To change the orbit speed of the jig grinder, the operator reaches through a hatch at the top of the column and moves a V-belt to another step. Please design the cover for this hatch. It keeps fingers out of the running belt drive and grinding dust off it, and must need a tool to open.

The hatch is 144 mm wide and 90 mm high, with 10 mm corner radii, in the flat back of a cast aluminium tower whose wall is 5 mm thick. Measured from the hatch's centre, the flat extends 89 mm to each side and 57 mm up and down; beyond that come rounded corners and a roof.

Allow for a hand that leans on the cover with 100 N. The room is dry and at 20 °C. Quantity: 120 a year, one for each machine.

A flat plate closes a flat hatch, so this is a laser-cut sheet of aluminium 5052-H32, 3.04 mm thick and painted. 

At 172 x 106 mm it overlaps the hatch by 14 mm at each side and 8 mm above and below, and stays inside the 178 x 114 mm flat. The corners have a 10 mm radius.

Two M4 screws hold it, one in the middle of each side overlap, 158 mm apart. Two are quick to undo at a belt change. An M4 x 8 screw passes 3.04 mm of cover and uses 4.96 mm of the 5 mm wall.

Even if only the screws' line supported it, a 100 N push would give 100 x 158 / 4 / (106 x 3.04² / 6) = 24 MPa, which is low for this alloy. In fact the rim of the hatch carries it all round.

The model, in FreeCAD:

```python
"""Belt cover."""

import FreeCAD as App
import Part
from FreeCAD import Vector

BELT_COVER = (172, 106)
PANEL_T = 3.04
CLEARANCE = {2: 2.4, 3: 3.4, 4: 4.5, 5: 5.5, 6: 6.6, 8: 9, 10: 11, 12: 13.5, 16: 17.5}


def both(a):
    return (-a, a)


def block(xs, ys, zs, r=0):
    box = Part.makeBox(xs[1] - xs[0], ys[1] - ys[0], zs[1] - zs[0], Vector(xs[0], ys[0], zs[0]))
    if not r:
        return box
    upright = [e for e in box.Edges if e.BoundBox.ZLength > (zs[1] - zs[0]) / 2]
    return box.makeFillet(r, upright)


def clearance(d, grip, seats):
    """Through holes of a set of screws."""
    return [Part.makeCylinder(CLEARANCE[d] / 2, grip + 1, p - Vector(0, 0, grip + 0.5)) for p in seats]


HATCH_SCREWS = [Vector(x, 0, PANEL_T) for x in both(BELT_COVER[0] / 2 - 7)]

part = block(*(both(side / 2) for side in BELT_COVER), (0, PANEL_T), r=10)
part = part.cut(clearance(4, PANEL_T, HATCH_SCREWS))

result = part
Part.show(result)
```
